Please design the fitting that closes the left end of a wing's centre panel and receives the plug-on outer panel. Datum: root leading edge on the chord plane, x outboard, y aft, z up.

- The joint plane is x = 720. The section there runs from y = 17 to 265 and is 24 mm deep. The 1.0 mm skins stop at x = 718.4.
- The spar's rear face is at y = 95, and the spar ends at x = 706.
- A carbon socket, 18 mm outside and 120 long, starts at x = 716 and runs inboard at y = 106, z = 6.8. It takes the panel's joiner, with 88 N m in a hard landing.
- The panel brings two 4 mm pins, 15 long, at (y, z) = (48, 6.5) and (190, 4.5). It also has a tab 16 x 12 x 5 at y = 70, z = −2 to 3, held by an M3 thumb screw at x = 710, which comes from below through an 8.5 mm hole in the lower skin.
- A connector, 16 wide, 7 high and 10 deep, sits at y = 150, z = 6.

We build 60 a year.

The real task is to get 88 N m out of a round socket and into a thin spar. So many bosses on one curved section, at 60 a year, suit sintered PA12.

A sleeve holds the socket. It is closed over 25 mm at each end, and between these bands it is only a cradle. The socket starts 4 mm inboard of the joint, so it fills only 22.5 mm of the outer band. The middles of its two seats are 96 mm apart, so each takes 88 / 0.096 = 920 N, or at most 2.3 MPa over 22.5 x 18 mm.

From the sleeve a tongue, 3.5 mm thick and 122 long, lies against the spar's rear face over the 110 mm up to the spar's end. Where the socket's bore cuts into it, 1.8 mm of its thickness is left. It is as deep as the spar, so it can be bonded to web, caps and both skins and spreads the load along them.

A 1.5 mm end plate finishes flush with the skins. Behind it a 1.2 mm rim reaches 10 mm into the panel, with 0.5 mm for adhesive. The plate runs on past the rim to the trailing edge at y = 265; if it stopped just behind the rim, at y = 252, it would leave the last 13 mm of the panel's end open. The pins get 4.3 mm holes in 8 mm bosses. The tab has a close pocket, crossed by a boss for the thumb screw and its threaded insert.

The model, in build123d:

```python
"""Left end rib."""

import math
from functools import cache
from build123d import *

GLUE, FIT = 0.05, 0.15  # film between bonded faces; room on each side of what goes into a sintered socket
DIHEDRAL = 6
TE, TE_HALF = 265, 1.2  # straight trailing edge and half its thickness
WING_SHAPE = {1: (0.15, 0.24, 0.155, 0.22), -1: (0.11, 0.013, 0.057, 0.019)}  # flat-bottomed 10% section
JOINT_X, JOINT_LE = 720, 17  # panel joint, and how far the leading edge has swept back there
FLANGE = 1.5  # end ribs show as a band at the joint
OUTER_END = 870
OUTER_SWEEP = (46, 40)  # straight and cubic part of the leading edge's sweep
SKIN = {"centre": 1.0, "outer": 0.9}
BOND = 0.5
SPAR_Y, SPAR_TIP_Y = 90, 145
SPAR_SWEEP = math.degrees(math.atan2(SPAR_TIP_Y - SPAR_Y, OUTER_END))
SPARS = {"centre": (10, 2, -706, 706), "outer": (8, 1.5, 14, 858)}  # width, cap thickness, from, to
CABLE_Y, CABLE_Z = 150, 6
SOCKET_D = 18
SOCKET_L = 120
SOCKET_SET = 4
JOINER_Y, JOINER_Z, COLLAR_WEB = 106, 6.8, (-3.3, 17)
TONGUE, TONGUE_BOND = {"centre": 3.5, "outer": 4.5}, {1: 0.45, -1: 0.3}  # its thickness; adhesive between it and each skin
SOCKET_BAND, SOCKET_CRADLE = 25, 13  # a socket's sleeve is a closed band at each end, and between them a cradle that ends so far behind the spar's middle
PINS, PIN_D, PIN_L = ((48, 6.5), (190, 4.5)), 4, 30  # y and z of the incidence pins
LOCK_X, LOCK_Y, LOCK_Z, LOCK_BOSS = 710, 70, (-6.6, 9), 8  # thumb screw that passes through a panel's tab; from its head to the top of its insert
LOCK_TAB = (16, 12, (-2, 3))  # length, width, z
PLUG = (7, 16, 10)  # each half of a wing connector
HINGE_Y = 215
CUT = Mode.SUBTRACT
HERE = Location()
PANEL = Pos(JOINT_X, 0, 0) * Rot(0, -DIHEDRAL, 0)  # left outer panel, in the wing
SPAR_AT = {"centre": Pos(0, SPAR_Y, 0) * Rot(0, 0, -90), "outer": Pos(0, SPAR_Y, 0) * Rot(0, 0, SPAR_SWEEP - 90)}  # own y along the spar, own x forward
ALONG_X = Rot(0, 90, 0)


def facing(point, way):
    return Location(Plane(point, z_dir=way))


def spot(at, x=0, y=0, z=0):
    return list((at * Pos(x, y, z)).position)


def way(at, x=0, y=0, z=0):
    return list(Vector(spot(at, x, y, z)) - at.position)


def about(middle, size):
    return middle - size / 2, middle + size / 2


def block(x, y, z, mode=Mode.ADD, at=HERE):
    """A box between three pairs of limits."""
    (x0, x1), (y0, y1), (z0, z1) = sorted(x), sorted(y), sorted(z)
    add(Solid.make_box(x1 - x0, y1 - y0, z1 - z0, Plane((x0, y0, z0))).moved(at), mode=mode)


def rod(d, start, end, mode=Mode.ADD, at=HERE):
    """A round boss, or a hole, from one point to another."""
    line = Vector(end) - Vector(start)
    add(Solid.make_cylinder(d / 2, line.length, Plane(start, z_dir=line)).moved(at), mode=mode)


class Foil:
    """An aerofoil across x, from leading edge le to trailing edge te. hinge: (y, height above, height below) that it is scaled to meet."""

    def __init__(self, le, te, shape, blunt, hinge=None, most=2.0, rise=0):
        self.le, self.te, self.shape, self.blunt, self.rise, self.scale = le, te, shape, blunt, rise, {1: 1, -1: 1}
        if hinge:
            y, *heights = hinge
            edge = blunt * (y - le) / (te - le)
            self.scale = {side: min((h - edge) / (self.height(y, side) - edge), most) if le < y else most for side, h in zip((1, -1), heights)}

    def height(self, y, side, inset=0):
        u = max((y - self.le) / (self.te - self.le), 0)
        a, b, c, d = self.shape[side]
        bulge = math.sqrt(u) * (1 - u) * (a * (1 - u) ** 3 + 3 * b * u * (1 - u) ** 2 + 3 * c * u * u * (1 - u) + d * u ** 3)
        return self.scale[side] * (self.te - self.le) * bulge + self.blunt * u - (inset * math.hypot(1, self.slope(y, side)) if inset else 0)

    def slope(self, y, side):
        return (self.height(y + 0.01, side) - self.height(y - 0.01, side)) / 0.02

    def points(self, x, side, inset, end, nose):
        first, last = self.le + nose, end or self.te
        ys = [first + (last - first) * (k / 12) ** 2 for k in range(1, 13)]
        return [Vector(x, first, self.rise), *(Vector(x, y, self.rise + side * self.height(y, side, inset)) for y in ys)]

    def face(self, x, inset=0, end=None, nose=2):
        """The whole section, or the room that lies inset within it, back to y = end."""
        upper, lower = (self.points(x, side, inset, end, nose * inset) for side in (1, -1))
        line = upper[::-1] + lower[1:]
        return Face(Wire([Edge.make_spline(line, parameters=list(range(len(line)))), Edge.make_line(line[-1], line[0])]))

    def half(self, x, side, inset, past):
        """One side's section, run on with draft past the chord plane."""
        line = self.points(x, side, inset, self.te - 1.2 * inset, 1.1 * inset)
        a, b = line[0], line[-1]
        rim = Wire.make_polygon([b, (x, b.Y + past / 10, -side * past), (x, a.Y - past / 10, -side * past), a], close=False)
        return Face(Wire([Edge.make_spline(line, parameters=list(range(len(line)))), *rim.edges()]))


def centre_foil(x):
    return Foil(JOINT_LE * (x / JOINT_X) ** 2, TE, WING_SHAPE, TE_HALF)


HINGE_TOP, HINGE_BOTTOM = (centre_foil(JOINT_X).height(HINGE_Y, side) for side in (1, -1))


def outer_foil(x):
    t = x / OUTER_END
    return Foil(JOINT_LE + OUTER_SWEEP[0] * t + OUTER_SWEEP[1] * t ** 3, TE, WING_SHAPE, TE_HALF, (HINGE_Y, HINGE_TOP, HINGE_BOTTOM))


FOILS = {"centre": centre_foil, "outer": outer_foil}


def skin_line(panel, at, span, side, depth=0):
    """Three points of the arc that runs depth under the inside of a skin, along a spar or stringer."""
    stations = [(t, *spot(at, 0, t)[:2]) for t in (span[0], sum(span) / 2, span[1])]
    return [(t, side * (FOILS[panel](x).height(y, side, SKIN[panel]) - depth)) for t, x, y in stations]


def strip_face(upper, lower, straight=0.02):
    """The face between two flat arcs of three points each; one that bows less than straight is a line."""
    def edge(points):
        a, middle, b = (Vector(0, *p) for p in points)
        return Edge.make_three_point_arc(a, middle, b) if (middle - (a + b) / 2).length > straight else Edge.make_line(a, b)

    top, bottom = edge(upper), edge(lower[::-1])
    return Face(Wire([top, Edge.make_line(top @ 1, bottom @ 0), bottom, Edge.make_line(bottom @ 1, top @ 0)]))


KINK = Vector(JOINT_X, JOINER_Y, JOINER_Z)
OUTBOARD = Vector(way(PANEL * SPAR_AT["outer"], y=1))
SOCKETS = [facing(KINK, (-1, 0, 0)), facing(KINK, OUTBOARD)]
JOINT_PLUG = Pos(JOINT_X, CABLE_Y, CABLE_Z) * ALONG_X


def tongue(panel, span):
    """Takes the socket's load into the spar: it is as deep as the spar, and bonded to the web, both caps and both skins."""
    at = SPAR_AT[panel] * Pos(-SPARS[panel][0] / 2 - GLUE - TONGUE[panel] / 2, 0, 0)
    side_face = strip_face(*(skin_line(panel, at, span, side, TONGUE_BOND[side]) for side in (1, -1)))
    extrude(side_face.moved(at), TONGUE[panel] / 2, way(at, x=1), both=True)


def sleeve_window(panel, span):
    block((-SOCKET_CRADLE, -SOCKET_CRADLE - SOCKET_D), (span[0] + SOCKET_BAND, span[1] - SOCKET_BAND), about(JOINER_Z, 2 * SOCKET_D), CUT, SPAR_AT[panel])


def joint_fittings(socket, direction, at):
    """A sleeve for the joiner's socket, bosses for the pins and a box for the connector, on one side of the panel joint."""
    rod(SOCKET_D + 2.4, (0, 0, 2 + direction), (0, 0, SOCKET_SET + SOCKET_L), at=at * socket)
    for y, z in PINS:
        rod(PIN_D + 4, (JOINT_X + direction, y, z), (JOINT_X + direction * (PIN_L / 2 + 1), y, z), at=at)
    block(about(0, PLUG[0] + 3), about(0, PLUG[1] + 3), (direction, direction * PLUG[2]), at=at * JOINT_PLUG)
    rod(SOCKET_D + 2 * FIT, (0, 0, -8), (0, 0, SOCKET_SET + SOCKET_L + 1), CUT, at * socket)
    for y, z in PINS:
        rod(PIN_D + 2 * FIT, (JOINT_X - 20, y, z), (JOINT_X + 20, y, z), CUT, at)
    block(about(0, PLUG[0] + 2 * FIT), about(0, PLUG[1] + 2 * FIT), (-12, 12), CUT, at * JOINT_PLUG)


@cache
def make_left_end_rib():
    foil, inner = centre_foil(JOINT_X), JOINT_X - FLANGE
    span = (JOINT_X - SOCKET_SET - SOCKET_L, inner)
    (tab_length, tab_width, (tab_low, tab_high)), (head, top) = LOCK_TAB, LOCK_Z
    with BuildPart() as part:
        extrude(foil.face(inner, SKIN["centre"] + BOND, TE - 14), 10, (-1, 0, 0))
        extrude(foil.face(inner, SKIN["centre"] + BOND + 1.2, TE - 30), 10, (-1, 0, 0), mode=CUT)
        extrude(foil.face(inner), FLANGE, (1, 0, 0))  # closes the whole section, to the trailing edge
        tongue("centre", span)
        block((JOINT_X - tab_length - 1.5, inner), about(LOCK_Y, tab_width + 3), (tab_low - 2.5, tab_high + 2))  # pocket for the panel's tab
        rod(LOCK_BOSS, (LOCK_X, LOCK_Y, head), (LOCK_X, LOCK_Y, top))
        block((inner - 10, inner), about(JOINER_Y, 10), COLLAR_WEB)
        joint_fittings(SOCKETS[0], -1, HERE)
        sleeve_window("centre", span)
        block((JOINT_X - tab_length - 0.4, JOINT_X + 1), about(LOCK_Y, tab_width + 0.6), (tab_low - 0.3, tab_high + 0.3), CUT)
        rod(3.4, (LOCK_X, LOCK_Y, head), (LOCK_X, LOCK_Y, top), CUT)
        rod(4, (LOCK_X, LOCK_Y, top - 4), (LOCK_X, LOCK_Y, 20), CUT)
    return part.part


result = make_left_end_rib()
```
